Design the shaft through the spool of a two-speed trolling reel. Stations count from the spool's middle, positive toward the crank.

- Two 12 mm bore bearings carry the spool, at ±27 to ±35. The crank-side end bearing, also 12 mm, starts at 65.5 and is 8 wide.
- Disc springs sit from 35 to 42.6, then a loose 22-tooth pinion with a 12 mm bore and a 4 mm keyway, up to 55.
- A 50-tooth gear, module 1, profile shift −0.3, runs from 57 to 63.5 on a crank 32.5 away. It must turn this shaft 3.3 times a turn.
- A drive plate, its neck 15 mm outside, lies from −46 to −70. The shaft drives it and slides in it.

The end bearing pushes with up to 1,730 N, which must reach the springs. The shaft moves 1.2 mm one way and 1.8 the other. Winding torque reaches 17.6 N m. With the thrust off, the springs lengthen by 0.36 mm and the spool's bearings must stay on the shaft; a 0.8 mm shim goes outside the one that ends at −35. Greased, near salt water; 600 a year.

A 3.3 ratio from 50 teeth means 15, too small a pinion to bore for a 12 mm shaft, so I cut it on the shaft itself. It runs from 55 to 65.5, which is 2 mm past the gear on each side, and the mesh stays full as the shaft slides. Its two end faces also carry the thrust: the end bearing pushes one, and the other pushes the loose pinion and the springs.

The loose pinion gets a 4 mm key seat, 2.5 mm deep. The far end is a hexagon, 10 mm across flats, which drives the plate, lets it slide and leaves metal in its 15 mm neck. A circlip groove near −37 keeps the spool's bearings on.

Taken on the 9.5 mm left behind the key seat, 17.6 N m gives about 105 MPa. Teeth and sliding faces need hardness more than strength, so it is 420 stainless: turned, milled, hobbed, hardened and ground.

CAD program (FreeCAD, mm):

```python
"""Spool shaft."""

from math import acos, cos, degrees, pi, radians, sin, tan

import FreeCAD as App
import Part
from FreeCAD import Vector

SPOOL_BEARING_X = 27
SHIM_T = 0.8
SHAFT_D, SHAFT_HEX, SHAFT_END_X, HEX_X, KEY_X, KEY_L, KEY_DEPTH = 12, 10, -67, -50, 48.9, 12, 2.5
HIGH_PINION = (15, 1, 0.3)
BACKLASH = 0.08
PINION_X = 55
FREE = 150
LEVER_ANGLE = 90
FULL = 25
RAMP = [(4, 0), (16, 0.95), (93, 1.4), (FREE - FULL, 1.65), (135, 1.65), (170, 0), (184, 0)]  # the cam under the drag's lever: degrees from free, lift
RIGHT_BEARING_X = 65.5
LIFT = RAMP[1][1] + (RAMP[2][1] - RAMP[1][1]) * (FREE - LEVER_ANGLE - RAMP[1][0]) / (RAMP[2][0] - RAMP[1][0])
FREE_GAP = 0.85  # between the drag's friction faces with its lever at free, when the drag is adjusted for 18 kg at full lever
SQUEEZE = LIFT - FREE_GAP
STACK_X = SPOOL_BEARING_X + 8
CLIP_X = -STACK_X - SQUEEZE - SHIM_T - 1
CAP_X = RIGHT_BEARING_X + 8


def polar(radius, angle, z=0):
    return Vector(radius * cos(radians(angle)), radius * sin(radians(angle)), z)


def ring(outside, bore, height):
    """A plain ring that stands on z = 0."""
    return Part.makeCylinder(outside / 2, height).cut(Part.makeCylinder(bore / 2, height))


def teeth(count, module, shift=0, backlash=BACKLASH):
    """The outline of an involute spur gear of 20 degrees, with a tooth on +X."""
    pitch = module * count / 2
    base, root, tip = pitch * cos(radians(20)), pitch + (shift - 1.25) * module, pitch + (shift + 1) * module
    middle = pitch + shift * module
    involute = lambda r: tan(acos(min(base / r, 1))) - acos(min(base / r, 1))
    half = lambda r: degrees(((pi / 2 + 2 * shift * tan(radians(20))) * module - backlash) / (2 * pitch) + involute(pitch) - involute(r))
    edges = []
    for angle in (360 * k / count for k in range(count)):
        root_start, root_end = polar(root, angle - half(root)), polar(root, angle + half(root))
        tip_start, tip_end = polar(tip, angle - half(tip)), polar(tip, angle + half(tip))
        next_root = polar(root, angle + 360 / count - half(root))
        edges += [
            Part.Arc(root_start, polar(middle, angle - half(middle)), tip_start).toShape(),
            Part.Arc(tip_start, polar(tip, angle), tip_end).toShape(),
            Part.Arc(tip_end, polar(middle, angle + half(middle)), root_end).toShape(),
            Part.Arc(root_end, polar(root, angle + 180 / count), next_root).toShape(),
        ]
    return Part.Wire(edges)


def key_seat():  # for a key DIN 6885
    x = SHAFT_D / 2 - KEY_DEPTH
    radius = 4 / 2
    low, high = KEY_X - KEY_L / 2 + radius, KEY_X + KEY_L / 2 - radius
    a, b = Vector(x, -radius, low), Vector(x, radius, low)
    c, d = Vector(x, radius, high), Vector(x, -radius, high)
    return Part.Face(Part.Wire([
        Part.Arc(a, Vector(x, 0, low - radius), b).toShape(),
        Part.LineSegment(b, c).toShape(),
        Part.Arc(c, Vector(x, 0, high + radius), d).toShape(),
        Part.LineSegment(d, a).toShape(),
    ]))


tip = CAP_X - 0.5
shaft = Part.makeCylinder((SHAFT_D - 0.03) / 2, PINION_X - SHAFT_END_X, Vector(0, 0, SHAFT_END_X))
shaft = shaft.makeChamfer(0.5, [e for e in shaft.Edges if e.BoundBox.ZMax < SHAFT_END_X + 0.1])
journal = Part.makeCylinder(SHAFT_D / 2, tip - PINION_X, Vector(0, 0, PINION_X))
journal = journal.makeChamfer(0.5, [e for e in journal.Edges if e.BoundBox.ZMin > tip - 0.1])
pinion = Part.Face(teeth(*HIGH_PINION)).extrude(Vector(0, 0, RIGHT_BEARING_X - PINION_X))
pinion.translate(Vector(0, 0, PINION_X))

hex_length = HEX_X - SHAFT_END_X
corners = [polar(SHAFT_HEX / cos(pi / 6) / 2, 60 * k, SHAFT_END_X) for k in range(6)]
hexagon = Part.Face(Part.makePolygon(corners + corners[:1])).extrude(Vector(0, 0, hex_length))
around_hex = Part.makeCylinder(SHAFT_D, hex_length, Vector(0, 0, SHAFT_END_X)).cut(hexagon)

groove = ring(SHAFT_D, 11.5, 1.1)  # for a circlip DIN 471
groove.translate(Vector(0, 0, CLIP_X - 0.1))

result = (
    shaft.fuse(journal)
    .fuse(pinion)
    .cut(around_hex)
    .cut(groove)
    .cut(key_seat().extrude(Vector(3, 0, 0)))
    .removeSplitter()
)
Part.show(result)
```
